Design the piece that joins a vertical slide to the carriage of a horizontal one. The datum is where their centre lines cross, seen from the front.

Behind is the carriage, centred 25 mm left. It has M5 threads on a pattern 84 wide by 79 high, and two 4 mm pins 39.5 mm above and below its centre. In front is the vertical slide, 86 mm wide, with M5 threads 38.5 mm each side, 67 below and 133 above. Its two pins, also 4 mm, are 27 mm left, 67 below and 93 above. In both pairs the upper pin is a diamond pin, relieved along the line of the pair. A beam behind the carriage blocks everything within 50 mm above and below the datum.

A cable arm lies on the top edge, 161 mm up, with two M4 screws 40 mm apart. About 12 kg hangs here, and an emergency stop adds 640 N sideways. Keep it light, because it moves. Forty a year.

Both slides bolt to flat faces that must be parallel, so this is a 12 mm plate of 6061, milled on both sides. Aluminium keeps the moving mass down.

The screws come from opposite sides. Those into the carriage go in from the front. Two of them end up under the vertical slide, so the heads sink 5.5 mm, just below the surface. Those into the vertical slide go in from behind. At 67 below and 133 above they clear the beam, so a key reaches them.

The body is 90 mm wide, just over the slide's 86. It widens gradually to the left, toward the offset carriage, where the screws need it. Reamed 4.02 mm holes take both pairs of pins, so the axes come back square after service.

The top edge stands at 161 mm and is tapped M4 in the middle of its thickness for the cable arm.

The part in CadQuery (millimetres):

```python
"""Saddle. Joins the Z slide's base (on z = 0) to the X carriage; the slide's screws go in from behind, above and below the beam.
The origin is the datum, on the plate's front face; y points up and z to the front."""

import math
import cadquery as cq

BOTH = (-1, 1)
PITCH = {3: 0.5, 4: 0.7, 5: 0.8, 6: 1, 8: 1.25, 10: 1.5, 16: 2}
CORE = {3: 2.5, 4: 3.3, 5: 4.2, 6: 5, 8: 6.8, 10: 8.5, 16: 14}
CLEAR = {3: 3.4, 4: 4.5, 5: 5.5, 6: 6.6, 8: 9, 10: 11, 16: 17.5}
COUNTERBORE = {3: 6, 4: 7.5, 5: 9.5, 6: 11}
LEAD_IN = 0.5
EASY = 0.02
LONG, CROSS, SHORT = 610, 710, 360  # Y, X and Z, from the idle end to the motor's face
END_T = 14
NUT_FLANGE = 10
CARRIAGE_L = 100
WING_Y = (34, 45)
WING_HOLES = (84, 79)
HOUSING_BACK = 86
MOUNT_Y = 38.5
BASE_DOWEL_Y = 27
MOUNT_X = {LONG: (60, 300, 530), CROSS: (60, 335, 640), SHORT: (80, 280)}
OVERRUN = 12
BUFFER_PROUD = 13
TRAVEL_START = END_T + BUFFER_PROUD + OVERRUN + CARRIAGE_L / 2
STROKE = {length: length - HOUSING_BACK - BUFFER_PROUD - OVERRUN - NUT_FLANGE - CARRIAGE_L / 2 - TRAVEL_START for length in (LONG, CROSS, SHORT)}
DOWEL = 4
ARM_Z0 = 1152
ARM = (140, 160)
ARM_TOP = ARM_Z0 + ARM[1]
HEAD_Z = 957
HEAD_CARRIAGE_Z = 347
Z_END_Z = HEAD_Z + HEAD_CARRIAGE_Z - STROKE[SHORT] - TRAVEL_START
SADDLE_T, SADDLE_W, SADDLE_Z0, SADDLE_OFFSET = 12, 90, 1185, 25  # the Z slide stands right of the X carriage's middle
X_AXIS_Z = 1262
CHAIN_LINK = 30
CHAIN_TURN = 30
CHAIN_RISE = round(CHAIN_LINK / math.tan(math.radians(CHAIN_TURN / 2)))
TRAY_T = 2
CHAIN_Z = ARM_TOP + TRAY_T
CHAIN_ARM_T = 3
CHAIN_ARM_HOLES = 40
SADDLE_Z1 = CHAIN_Z + CHAIN_RISE - CHAIN_ARM_T


def base_dowels(length):
    """The two pins under a slide, which fix its line on what carries it."""
    return [(x, BASE_DOWEL_Y) for x in (MOUNT_X[length][0], length - 120)]


WING_DOWELS = [(0, s * WING_HOLES[1] / 2) for s in BOTH]
Z_MOUNTS = [(s * MOUNT_Y, Z_END_Z + x - X_AXIS_Z) for x in MOUNT_X[SHORT] for s in BOTH]
SADDLE_SCREWS = [(sx * WING_HOLES[0] / 2 - SADDLE_OFFSET, sy * WING_HOLES[1] / 2) for sx in BOTH for sy in BOTH]
SINK_M5 = 5.5

low, high = (z - X_AXIS_Z for z in (SADDLE_Z0, SADDLE_Z1))
half, left = SADDLE_W / 2, -SADDLE_OFFSET - CARRIAGE_L / 2 - 2

front = cq.Workplane("XY")
back = cq.Workplane("YX", origin=(0, 0, -SADDLE_T))  # seen from behind: local x is y, local y is x
top = cq.Workplane("ZX", origin=(0, high, -SADDLE_T / 2))

saddle = (
    cq.Workplane("XY")
    .polyline([(half, low), (half, high), (-half, high), (left, WING_Y[1] + 3), (left, -WING_Y[1] - 3), (-half - 3, low)])
    .close()
    .extrude(-SADDLE_T)
    .edges("|Z")
    .fillet(6)
)

# Screws to the X carriage from the front, to the Z slide from behind
saddle = (
    saddle.copyWorkplane(front)
    .pushPoints(SADDLE_SCREWS)
    .cboreHole(CLEAR[5], COUNTERBORE[5], SINK_M5)
    .copyWorkplane(back)
    .pushPoints([(y, x) for x, y in Z_MOUNTS])
    .cboreHole(CLEAR[5], COUNTERBORE[5], SINK_M5)
)

# Reamed dowel holes with their lead-ins
reamed = DOWEL + EASY
saddle = (
    saddle.copyWorkplane(back)
    .pushPoints([(y, x - SADDLE_OFFSET) for x, y in WING_DOWELS])
    .cskHole(reamed, reamed + 2 * LEAD_IN, 90)
    .copyWorkplane(front)
    .pushPoints([(-y, Z_END_Z + x - X_AXIS_Z) for x, y in base_dowels(SHORT)])
    .cskHole(reamed, reamed + 2 * LEAD_IN, 90)
)

# Blind threads for the chain arm, drilled three pitches deeper
saddle = (
    saddle.copyWorkplane(top)
    .pushPoints([(0, s * CHAIN_ARM_HOLES / 2) for s in BOTH])
    .cboreHole(CORE[4], 4, 9, depth=9 + 3 * PITCH[4])
)

result = saddle
```
